The protective conductor of a busway section carries current only in a fault: 12 kA for 1 s. Sizes in mm; x from the section's closed end, y from its mid-plane, z from the conductor's axis.

What it meets:
- Joint pack: a bare blade 2 x 50.8 at y = 34, x = 758 to 806.
- Conductor stack: its middle at y = 11.8, from x = 40. A steel wall lies against the stack, except for an opening from x = 231 to 477.
- Outlet: its middle at y = 33, from x = 268 to 440.
- A copper contact, 30 long, is brazed to its +y face about x = 381.5, from z = 2.4 to 22.4. The contact's 4 thick upper part stands over the conductor from z = 22.4 up.
- An earth strap lies on its +y face, held by two M6 bolts with 6.2 square necks at x = 318 and 335, z = 13. Their round heads give a spanner no hold.

Make 2,000 a year.

For a one-second fault, copper carries about 143 A/mm², so 12 kA needs 84 mm². The blade's section of 2 x 50.8 gives 101, and I keep it from end to end. The bar is cranked, notched and pierced on a press, and tinned once its contact is brazed on.

The bolt holes are 6.6 square, so the necks can't turn and nobody needs to hold the heads. One hole leaves 101 - 6.6 x 2 = 88 mm². That is the weakest section, about 5% above the need.

The bar must move 21.2 sideways inside the wall's opening. At 45° the crank starts at x = 243. At 30° it would start at 227, still behind the wall. Bends have a middle radius of 8.

A notch 32 long and 3 deep in the upper edge seats the contact's thick part and locates it within 1 at each end. The blade is knurled, and its tip bevelled by 0.4 to enter the joint.

CAD program (FreeCAD, mm):

```python
"""Earth bar."""

import math
import FreeCAD as App
import Part
from FreeCAD import Vector

POLES = N, L1, L2, L3, PE = -2, -1, 0, 1, 2  # places in the stack, from near to far
BAR_H = 50.8  # 2 inch flat
LIVE_T = 4
BAR_T = {pole: LIVE_T / 2 if pole == PE else LIVE_T for pole in POLES}
EDGE_LAND = 1  # flat between the two rounds of an edge
BAR_START = 40
BAR_END = 806
BLADE = 48
BLADE_GAP = 13
BLADE_BEVEL = {pole: BAR_T[pole] / 5 for pole in POLES}  # leads the blade in between the joint pack's splice plates
CRANK_R = {pole: 4 * BAR_T[pole] for pole in POLES}
FAN_ANGLE = 35
FAN_X = {N: 743, L1: 740, L3: 740, PE: 735}
TAP_X = 354
TAP_PITCH = 17
SPREAD = 180  # length over which the bars stand apart at the tap
SPREAD_ANGLE = {N: 45, L1: 30, L2: 5, L3: 30, PE: 45}
PIT_D = 1.2
PIT_DEPTH = 0.4
PIT_PITCH = 3.5
PIT_COLUMNS, PIT_ROWS = 13, 14
MICA = 0.3  # tape of 0.15, half-lapped, as wound
SLEEVE = 0.65  # as shrunk onto the taped bar, from a tube of 45 x 0.5
INSULATION = MICA + SLEEVE
COPPER_Y = {pole: (sum(BAR_T[p] for p in POLES if p < pole) - sum(BAR_T[p] for p in POLES if p > pole)) / 2 for pole in POLES}
STACK_Y = {pole: COPPER_Y[pole] + pole * 2 * INSULATION for pole in POLES}
BLADE_Y = {pole: COPPER_Y[pole] + pole * BLADE_GAP for pole in POLES}
TAP_Y = {pole: pole * TAP_PITCH - (LIVE_T - BAR_T[pole]) / 2 for pole in POLES}
CONTACT_L = 30
NOTCH_DEPTH = 3
NOTCH_R = 1
NOTCH_L = CONTACT_L + 2 * NOTCH_R
NOTCH_Z = BAR_H / 2 - NOTCH_DEPTH
BULGE_Y = 52
ROW_X = 27.5
WINDOWS = {pole: (-ROW_X if pole % 2 else ROW_X, pole * TAP_PITCH) for pole in POLES}
LINK_X, LINK_Z = -0.5, 20.5  # middle of its crank
LINK_DROP = 7.5  # of the bar's bolts below the link's middle
LINK_HOLES = [(-x, -LINK_DROP) for x in (18.5, 35.5)]
M6_SQUARE = 6.6
SQUARE_R = 0.5
RECTANGLE = ((-1, -1), (1, -1), (1, 1), (-1, 1))  # sides on which its corners lie, in order


def rounded_wire(corners, radius, closed=False):
    """Straight lines from corner to corner, joined by tangent arcs."""
    around = corners + corners[:2] if closed else corners
    arcs = []
    for before, corner, after in zip(around, around[1:], around[2:]):
        u = (before - corner).normalize()
        v = (after - corner).normalize()
        half = u.getAngle(v) / 2
        setback = radius / math.tan(half)
        middle = corner + (u + v).normalize() * (radius / math.sin(half) - radius)
        arcs.append(Part.Arc(corner + u * setback, middle, corner + v * setback))
    ends = [point for arc in arcs for point in (arc.StartPoint, arc.EndPoint)]
    ends = ends[1:] + ends[:1] if closed else [corners[0], *ends, corners[-1]]
    lines = [Part.LineSegment(a, b) for a, b in zip(ends[::2], ends[1::2])]
    return Part.Wire(Part.sortEdges([curve.toShape() for curve in lines + arcs])[0])


def bar_corners(pole):
    """Corners of a bar's middle line: in the stack, spread at the tap, in the stack, fanned at the joint."""
    stack, tap, blade = STACK_Y[pole], TAP_Y[pole], BLADE_Y[pole]
    tap_run = abs(tap - stack) / math.tan(math.radians(SPREAD_ANGLE[pole]))
    fan_run = abs(blade - stack) / math.tan(math.radians(FAN_ANGLE))
    left, right = TAP_X - SPREAD / 2, TAP_X + SPREAD / 2
    spread = [(left - tap_run, stack), (left, tap), (right, tap), (right + tap_run, stack)]
    fan = [(FAN_X[pole] - fan_run, stack), (FAN_X[pole], blade)] if pole in FAN_X else []
    return [(BAR_START, stack), *spread, *fan, (BAR_END, blade)]


def bar_body(pole):
    """The bar's section, swept along its middle line."""
    middle = rounded_wire([Vector(x, y, 0) for x, y in bar_corners(pole)], CRANK_R[pole])
    corners = [Vector(BAR_START, STACK_Y[pole] + i * BAR_T[pole] / 2, j * BAR_H / 2) for i, j in RECTANGLE]
    section = rounded_wire(corners, (BAR_T[pole] - EDGE_LAND) / 2, closed=True)
    return middle.makePipeShell([section], True, False).removeSplitter()


def knurled_bar(pole):
    """A bar with both faces of its blade bevelled at the tip and knurled."""
    bevel = BLADE_BEVEL[pole]
    bevels, pits = [], []
    for side in (-1, 1):
        y = BLADE_Y[pole] + side * BAR_T[pole] / 2
        corners = [Vector(BAR_END + dx, y + dy, -BAR_H) for dx, dy in ((bevel, 0), (0, bevel), (-bevel, 0), (0, -bevel))]
        bevels.append(Part.Face(Part.makePolygon(corners + corners[:1])).extrude(Vector(0, 0, 2 * BAR_H)))
        for column in range(PIT_COLUMNS):
            x = BAR_END - BLADE / 2 + (column - (PIT_COLUMNS - 1) / 2) * PIT_PITCH
            for row in range(PIT_ROWS):
                z = (row - (PIT_ROWS - 1) / 2) * PIT_PITCH
                pits.append(Part.makeCone(PIT_D / 2, 0, PIT_DEPTH, Vector(x, y, z), Vector(0, -side, 0)))
    return bar_body(pole).cut(bevels).cut(pits)


def notch():
    """The cut in the bar's upper edge, about the middle of its contact."""
    corners = [Vector(i * NOTCH_L / 2, -TAP_PITCH / 2, NOTCH_Z + (j + 1) * BAR_H / 2) for i, j in RECTANGLE]
    return Part.Face(rounded_wire(corners, NOTCH_R, closed=True)).extrude(Vector(0, TAP_PITCH, 0))


def notched_bar(pole):
    """The notch locates the contact that is brazed to the bar."""
    x, y = WINDOWS[pole]
    return knurled_bar(pole).cut(notch().translated(Vector(TAP_X + x, y, 0)))


bar = notched_bar(PE)
for x, z in LINK_HOLES:
    corners = [Vector(TAP_X + LINK_X + x + i * M6_SQUARE / 2, 0, LINK_Z + z + j * M6_SQUARE / 2) for i, j in RECTANGLE]
    square = Part.Face(rounded_wire(corners, SQUARE_R, closed=True))  # for the link's bolts
    bar = bar.cut(square.extrude(Vector(0, BULGE_Y, 0)))

result = bar
Part.show(result)
```
